- This ring joins a stub shaft to the root of a swinging arm, and passes all the torque that moves the arm.
- Torque: up to 4,500 N m, reversing about twelve times a minute.
- Shaft: 42CrMo4, with a 90 mm seat 28 mm long behind a 98 mm collar. The ring's front stands level with the collar's shoulder.
- Arm: a 5 mm steel web lies against the ring's front. Measured from the shaft's axis, it has six 13.5 mm holes on a 180 mm circle, at 30° and every 60°, and two 10 mm dowel holes on the same circle at 0° and 180°.
- Bolts come from the far side of the web; nobody can hold a nut behind the ring.
- Room: 280 mm across, and 42 mm from the web to the next fixed part.
- 60 a year, indoors.

Torque has to cross two joints here: ring to shaft, and ring to arm.

The ring is S235, which welds well to the preheated alloy shaft. It is turned from a laser-cut blank, 220 mm across and 18 mm thick, with a 90 mm bore. Its back is bevelled at 45°, 12 mm deep. At the seat that weld sees 4,500 / 0.045 = 100 kN over π x 90 x 12 mm², about 30 MPa, low enough for a load that reverses all day. The remaining 6 mm land centres the ring on the shaft.

Six M12 threads replace nuts that nobody could reach, and 18 mm gives them one and a half diameters. At 40 kN each and 0.15 friction they hold 3,200 N m. Two 10 mm dowels take the rest at the peak, about 7 kN each. Their holes are reamed through the bolted joint, so both share the load.

CAD program (build123d, mm):

```python
"""Stub flange."""

import math
from build123d import *

CUT = Mode.SUBTRACT
TUBE_D = 108
TUBE_WALL = 5
FLANGE_D, FLANGE_T, FLANGE_RECESS, FLANGE_PCD = 220, 18, 6, 180
PILOT_D = TUBE_D - 2 * TUBE_WALL
DOWEL_D = 10
STUB_SEAT_D = 90
STUB_WELD = 12
STUB_WELD_ROOT = 2


def outline(*corners):
    """A polygon. A corner (u, v, r) is rounded."""
    area = sum(a[0] * b[1] - a[1] * b[0] for a, b in zip(corners, corners[1:] + corners[:1]))
    with BuildSketch() as sketch:
        Polygon(*[c[:2] for c in (corners if area > 0 else corners[::-1])], align=None)
        for u, v, r in (c for c in corners if len(c) > 2):
            fillet(sketch.vertices().sort_by_distance((u, v, 0))[0], r)
    return sketch.sketch


def prism(axis, a, b, sketch, mode=Mode.ADD):
    """Extrudes a sketch from a to b along an axis. The sketch's u and v are the two other axes, in alphabetical order."""
    plane = {"x": Plane.YZ.offset(min(a, b)), "y": Plane.XZ.offset(-max(a, b)), "z": Plane.XY.offset(min(a, b))}[axis]
    extrude(plane * sketch, abs(b - a), dir=plane.z_dir, mode=mode)


def rounds(axis, a, b, d, spots=((0, 0),), mode=Mode.ADD):
    with BuildSketch(mode=Mode.PRIVATE) as circles:
        with Locations(*spots):
            Circle(d / 2)
    prism(axis, a, b, circles.sketch, mode)


def holes(axis, a, b, d, spots=((0, 0),)):
    rounds(axis, a, b, d, spots, CUT)


def spun(*points, mode=Mode.ADD):
    """Revolves a half section, given as (diameter, z), about z. A corner (diameter, z, r) is rounded."""
    revolve(Plane.XZ * outline(*[(d / 2, *more) for d, *more in points]), Axis.Z, mode=mode)


def turned(outside, bore):
    """Revolves a turned piece: its outside and its bore, both from z = 0 upward."""
    spun(*outside, *(bore[::-1] or [(0, outside[-1][1]), (0, outside[0][1])]))


def circle_of(count, d, start=0):
    return [(d / 2 * math.cos(a), d / 2 * math.sin(a)) for a in (math.radians(start + 360 * k / count) for k in range(count))]


FLANGE_BOLTS, FLANGE_DOWELS = circle_of(6, FLANGE_PCD, 30), circle_of(2, FLANGE_PCD)


def flange_profile(bore, seat, spigot=0):
    """From its joint face, or from the end of its spigot, to the recess in its back."""
    face, back, pilot = spigot, spigot + FLANGE_T, PILOT_D - 0.04
    nose = [(pilot - 2, 0), (pilot, 1), (pilot, face)] if spigot else []
    outside = [*nose, (FLANGE_D - 2, face), (FLANGE_D, face + 1), (FLANGE_D, back - 1), (FLANGE_D - 2, back)]
    return outside, [(bore + 2, 0), (bore, 1), (bore, back - FLANGE_RECESS), (seat, back - FLANGE_RECESS), (seat, back - 1), (seat + 2, back)]


def stub_flange_profile():
    """Its back is bevelled at 45 degrees for the weld that carries the swing's reversing torque."""
    outside, bore = flange_profile(STUB_SEAT_D, STUB_SEAT_D)
    land, root = FLANGE_T - STUB_WELD, STUB_SEAT_D + 2 * STUB_WELD_ROOT
    return outside, [*bore[:2], (STUB_SEAT_D, land), (root, land), (root + 2 * STUB_WELD, FLANGE_T)]


profile = stub_flange_profile()
bolt_hole = 12
spigot = 0

with BuildPart() as ring:
    turned(*profile)
    holes("z", spigot, spigot + FLANGE_T, bolt_hole, FLANGE_BOLTS)
    holes("z", spigot, spigot + FLANGE_T, DOWEL_D, FLANGE_DOWELS)

result = ring.part
```
